The motors of a camera drone shake its body, and the camera hangs on two rails below. Between body and rail we need a soft mount at each of four points.

- The body side is a plastic eye: bore 15.6 mm, thickness 3.6 mm, outside diameter 22 mm. It can be reached from both sides.
- The rail is a smooth 12 mm tube. It is pushed through, wetted, after the mount is in the eye.
- The mount must grip the rail even if its bore comes out 0.2 mm large.
- It must not leave the eye when the rail is pushed through or knocked lengthwise.
- Load: up to 47 N across the rail.
- A sliding clamp runs up against it and uses it as a stop.
- Outdoor use; 16,000 a year; fitted by hand without glue.

A grommet in EPDM does the job in one piece: soft, weatherproof and held by its own shape. A groove 15.6 mm in diameter and 3.6 mm wide fits the eye. That leaves just under 2 mm of rubber between eye and rail.

The two sides differ. One has a full flange, 19.5 mm across and 1.6 mm thick, which the sliding clamp can meet. The other has an 18 mm bead with a cone that starts at 14.8 mm, smaller than the eye, so a thumb can push it through. Once in, it stands 1.2 mm over the edge all round.

The bore is 11.7 mm. Even 0.2 mm oversize it is still tighter than the 12 mm rail. Rounded edges at both ends of the bore help the wetted tube in.

It is compression moulded and parted at the flange's shoulder. The bead is an undercut, but the rubber strips out past it.

The model, in build123d:

```python
"""Hanger ring. Grips the rail and keeps the motors' shaking from the camera. Its bead is pushed through the hanger."""

from build123d import *

HANGER_BORE = 15.6
HANGER_T = 3.6
RING_D, RING_BEAD, RING_FLANGE, RING_BORE = 19.5, 18, 1.6, 11.7


def corners(sketch, *points):
    return [sketch.vertices().sort_by_distance((*p, 0))[0] for p in points]


half, end = HANGER_T / 2, HANGER_T / 2 + RING_FLANGE
with BuildPart() as ring:
    with BuildSketch() as section:
        Polygon((RING_BORE / 2, -end), (HANGER_BORE / 2 - 0.4, -end), (RING_BEAD / 2, -half - 0.4), (RING_BEAD / 2, -half), (HANGER_BORE / 2, -half),
                (HANGER_BORE / 2, half), (RING_D / 2, half), (RING_D / 2, end), (RING_BORE / 2, end), align=None)
        fillet(corners(section, (RING_D / 2, end), (RING_BORE / 2, end), (RING_BORE / 2, -end)), 0.6)
    revolve(axis=Axis.Y)

result = ring.part
```
